One sliding part must turn a solenoid plunger's 3.4 mm stroke into two actions in a DC breaker: push a latch's tail 1.6 mm, then pull the live contact arm open, without joining the arm electrically to plunger or core. On the solenoid's axis, with the yoke's inner face as zero and the arm's side positive, the tail stands at −3.1 mm, the core's 1.8 mm bore ends at 4.7 mm, the plunger pushes from 16.2 mm through a floor with a 2.4 mm hole, the tube's end has a 2.6 mm hole, and the closed arm's far face lies at about 28.7 mm, with a slot 2.6 mm wide and 4.7 mm long. A return spring, 2.6 mm inside and 3.3 mm outside, pushes back from the core with 3.7 to 5 N inside the plunger's 3.5 mm bore; the yearly quantity is 400,000.

The order of the two actions sets the lengths. At rest the point is at −2.4 mm, so it runs free for 0.7 mm and has released the latch after 0.7 + 1.6 = 2.3 mm. The head's inner face is at 31.2 mm and meets the arm after about 2.5 mm, which leaves 0.9 mm to pull it open. Glass-filled PA6, injection moulded, keeps the live arm apart from the steel. The front rod is 1.5 mm thick, to slide in the core and inside the spring. A collar 3.3 mm wide and 1 mm thick takes the spring on one side and the plunger on the other. The rear rod is 2.2 mm thick. Its 4.4 mm head could not pass the holes or the slot, so it is hot formed once the arm is on.

CAD program (CadQuery, mm):

```python
"""Striker. Its point frees the latch; then its head, hot formed behind the contact arm, knocks the contacts open.

X runs along the axis toward the arm. Its zero is the collar's spring face, at rest 15.2 mm from the yoke's inner face.
"""

import cadquery as cq

STRIKER_D, STRIKER_L, STRIKER_COLLAR, HAMMER_D, HAMMER_L, HAMMER_HEAD = 1.5, 17.6, 1, 2.2, 16, (4.4, 1.1)

STRIKER = [(0, -STRIKER_L), (STRIKER_D / 2 - 0.3, -STRIKER_L), (STRIKER_D / 2, 0.3 - STRIKER_L), (STRIKER_D / 2, 0),
           (1.65, 0), (1.65, STRIKER_COLLAR), (HAMMER_D / 2, STRIKER_COLLAR)]

across, high = HAMMER_HEAD
head = [(HAMMER_D / 2, HAMMER_L), (across / 2, HAMMER_L), (across / 2, HAMMER_L + high), (0, HAMMER_L + high)]

result = cq.Workplane("YX").polyline(STRIKER + head).close().revolve(360, (0, 0, 0), (0, 1, 0))
```
